- Job: the seat on top of a welded floor pedestal, to which a robot arm is bolted.
- Above it, measured from the centre: a 300 mm square robot foot with four M16 screws of class 12.9 on a 260 mm square and two 16 mm dowels at (132, ±100). The screws reach 17 mm below the seat. On the side away from the dowels the robot's connector box, 282 mm wide, runs on at seat level to 240 mm from the centre.
- Below it: a tube of 245 mm outside diameter and 8 mm wall, on centre, and four 15 mm ribs on the diagonals that end 172 mm from the centre.
- The tube is closed at its foot and has to be vented.
- In a crash stop the foot tilts with 6 kN m and twists with 4.2 kN m.
- The seat must be flat once the pedestal is finished. Indoor welding shop.
- 3,000 a year.

The seat has to be flat after welding, and seams on one side pull a plate hollow. I therefore laser-cut a 316 mm square of S235 at 25 mm, weld it on, and only then face it to 22 mm and drill it. S235 welds readily to tube and ribs.

The square leaves 8 mm round the robot's foot, except where the connector box overhangs it by 82 mm. The M16 threads go right through, so the screws' 17 mm are fully engaged. Without the chamfered tip about 15 mm bear, and S235 strips there at 15 × 44 mm² × 0.6 × 360 MPa = 143 kN. Full tightening of class 12.9 pulls with nearly 140 kN, so the screws must be tightened to 200 N m only, as for class 8.8. That gives about 80 kN each, and by friction (0.15) the four hold 4 × 80 × 0.15 × 0.184 = 8.8 kN m against the twist of 4.2. In the crash each of two screws takes 6 / (2 × 0.26) = 11.5 kN, which is small for M16. The holes lie 184 mm out on the diagonals, so their edges clear the rib ends by about 3 mm. That is too little for a seam round the rib ends, which the drill and tap would run into. Under this plate the ribs must therefore be welded along their two sides only. The seams must stop 20 mm short of the ends, because the dowel holes pass there with their edges only 7 mm from the sides of two ribs.

Both dowel holes are reamed through in the same drilling step as the threads. An 80 mm hole in the middle vents the tube.

CAD program (build123d, mm):

```python
"""Pedestal top."""

import math
from collections import namedtuple
from build123d import *

Flat = namedtuple("Flat", "name side corners top floor")
Seat = namedtuple("Seat", "name side spot d top floor lead", defaults=[0])
Track = namedtuple("Track", "name side spot bore d top floor")
Holes = namedtuple("Holes", "name side spots d top depth kind", defaults=["drill"])
Notches = namedtuple("Notches", "name side count start end top floor")


def grid(du, dv, centre=(0, 0)):
    return tuple((centre[0] + i * du / 2, centre[1] + j * dv / 2) for i, j in ((1, 1), (-1, 1), (-1, -1), (1, -1)))


def oblong(u0, u1, v0, v1, radius=0):
    return [(u0, v0, radius), (u1, v0, radius), (u1, v1, radius), (u0, v1, radius)]


PITCH = {3: 0.5, 4: 0.7, 5: 0.8, 6: 1, 8: 1.25, 10: 1, 12: 1.75, 16: 2, 20: 1.5, 30: 1.5, 36: 1.5}  # M10 and M20 to M36 are the fine threads of plugs and glands
TOP_SIDE, TOP_T, TOP_STOCK = 316, 22, 25  # faced flat after welding
BASE_BOLTS = grid(260, 260)
BASE_DOWELS = ((132, 100), (132, -100))


def point(side, level, spot=(0, 0)):
    u, v = spot[:2]
    return Vector({"X": (level, u, v), "Y": (u, level, v), "Z": (u, v, level)}[side[-1]])


def way(side):
    return -1 if side[0] == "-" else 1


def on(side, level, spot=(0, 0), turn=0):
    """A place whose z points to that side."""
    return Plane(point(side, level, spot), point(side, 0, (1, 0)), point(side, way(side))).location * Rot(0, 0, turn)


def neighbours(corners):
    """Each corner with its radius and the directions in which the outline comes and goes."""
    for before, here, after in zip([corners[-1], *corners], corners, [*corners[1:], corners[0]]):
        p = Vector(here[:2])
        yield p, here[2], (p - Vector(before[:2])).normalized(), (Vector(after[:2]) - p).normalized()


def corner_arcs(corners):
    """Start, middle and end of each rounded corner."""
    arcs = []
    for p, radius, come, go in neighbours(corners):
        half = math.acos(max(-1, min(1, come.dot(go)))) / 2
        leg = radius * math.tan(half)
        middle = p + (go - come).normalized() * radius * (1 / math.cos(half) - 1) if radius else p
        arcs.append([(q.X, q.Y) for q in (p - come * leg, middle, p + go * leg)])
    return arcs


def outline(corners, side="Z", level=0):
    """The sketch through corners (u, v, radius)."""
    arcs = [[point(side, level, spot) for spot in arc] for arc in corner_arcs(corners)]
    edges = []
    for arc, following in zip(arcs, [*arcs[1:], arcs[0]]):
        if (arc[0] - arc[2]).length > 1e-6:
            edges.append(Edge.make_three_point_arc(*arc))
        if (arc[2] - following[0]).length > 1e-6:
            edges.append(Edge.make_line(arc[2], following[0]))
    return Face(Wire(edges))


def pad(axis, corners, start, end, draft=0, edge=0, mode=Mode.ADD):
    """Extrudes an outline from one level to another, with draft and a rounded far edge."""
    along = point(axis, math.copysign(1, end - start))
    sketch = outline(corners, axis, start)
    if sketch.normal_at().dot(along) < 0:
        sketch = outline(corners[::-1], axis, start)
    with BuildPart() as feature:
        extrude(sketch, abs(end - start), taper=draft)
        if edge:
            fillet(feature.faces().sort_by(Axis((0, 0, 0), along))[-1].edges(), edge)
    add(feature.part, mode=mode)


def spun(corners, place=Location(), mode=Mode.ADD):
    """Revolves corners (r, z) or (r, z, radius) about the z of a place."""
    with BuildPart() as feature:
        revolve(outline([(*c, 0)[:3] for c in corners], "Y"), Axis.Z)
    add(place * feature.part, mode=mode)


def tap_drill(d):
    return round(d - PITCH[d], 1)


def hole_section(cut):
    """Half the section of a hole, downward from its mouth. A tapped hole is drilled 2.5 pitches deeper than its thread."""
    r, depth = cut.d / 2, cut.depth
    if cut.kind == "tap":
        core, drilled = tap_drill(cut.d) / 2, depth + 2.5 * PITCH[cut.d]
        return [(0, 0), (r, 0), (r, -depth), (core, -depth), (core, -drilled), (0, -drilled - core * math.tan(math.radians(20)))]
    return [(0, 0), (r, 0), (r, -depth), (0, -depth - r * math.tan(math.radians(20)) * (cut.kind != "counterbore"))]


def machine(cuts):
    """Cuts milled faces, bored seats and patterns of holes."""
    for cut in cuts:
        if isinstance(cut, Flat):
            pad(cut.side, cut.corners, cut.floor, cut.top, mode=Mode.SUBTRACT)
        elif isinstance(cut, Seat):
            r, depth = cut.d / 2, abs(cut.top - cut.floor)
            mouth = [(r + cut.lead, 0), (r, -cut.lead)] if cut.lead else [(r, 0)]
            spun([(0, 0), *mouth, (r, -depth), (0, -depth)], on(cut.side, cut.top, cut.spot, 11), Mode.SUBTRACT)
        elif isinstance(cut, Track):
            spun(oblong(cut.bore / 2, cut.d / 2, -abs(cut.top - cut.floor), 0), on(cut.side, cut.top, cut.spot, 11), Mode.SUBTRACT)
        elif isinstance(cut, Notches):
            depth, run = abs(cut.top - cut.floor), cut.end - cut.start
            half = run * math.tan(math.asin(depth / run))
            with BuildPart(mode=Mode.PRIVATE) as notch:
                loft([Vertex(cut.start, 0, 0), outline([(-half, 0, 0), (half, 0, 0), (0, -depth, 0)], "X", cut.end)], ruled=True)
            add([on(cut.side, cut.top, turn=360 * (k + 0.5) / cut.count) * notch.part for k in range(cut.count)], mode=Mode.SUBTRACT)
        else:
            tool = Solid.revolve(outline([(*c, 0) for c in hole_section(cut)], "Y"), 360, Axis.Z)
            add([on(cut.side, cut.top, spot, 11) * tool for spot in cut.spots], mode=Mode.SUBTRACT)


PEDESTAL_TOP_FACE = Flat("robot's seat", "+Z", [(*corner, 32) for corner in grid(TOP_SIDE + 40, TOP_SIDE + 40)], TOP_STOCK, TOP_T)
PEDESTAL_TOP_CUTS = [Holes("robot bolts", "+Z", BASE_BOLTS, 16, TOP_T, TOP_T + 4, "tap"), Holes("dowels", "+Z", BASE_DOWELS, 16, TOP_T, TOP_T + 2, "ream")]


def pedestal_top_blank():
    with BuildPart() as part:
        with BuildSketch():
            RectangleRounded(TOP_SIDE, TOP_SIDE, 8)
            Circle(40, mode=Mode.SUBTRACT)  # vent
        extrude(amount=TOP_STOCK)
    return part.part


with BuildPart() as part:
    add(pedestal_top_blank())
    machine([PEDESTAL_TOP_FACE, *PEDESTAL_TOP_CUTS])

result = part.part
```
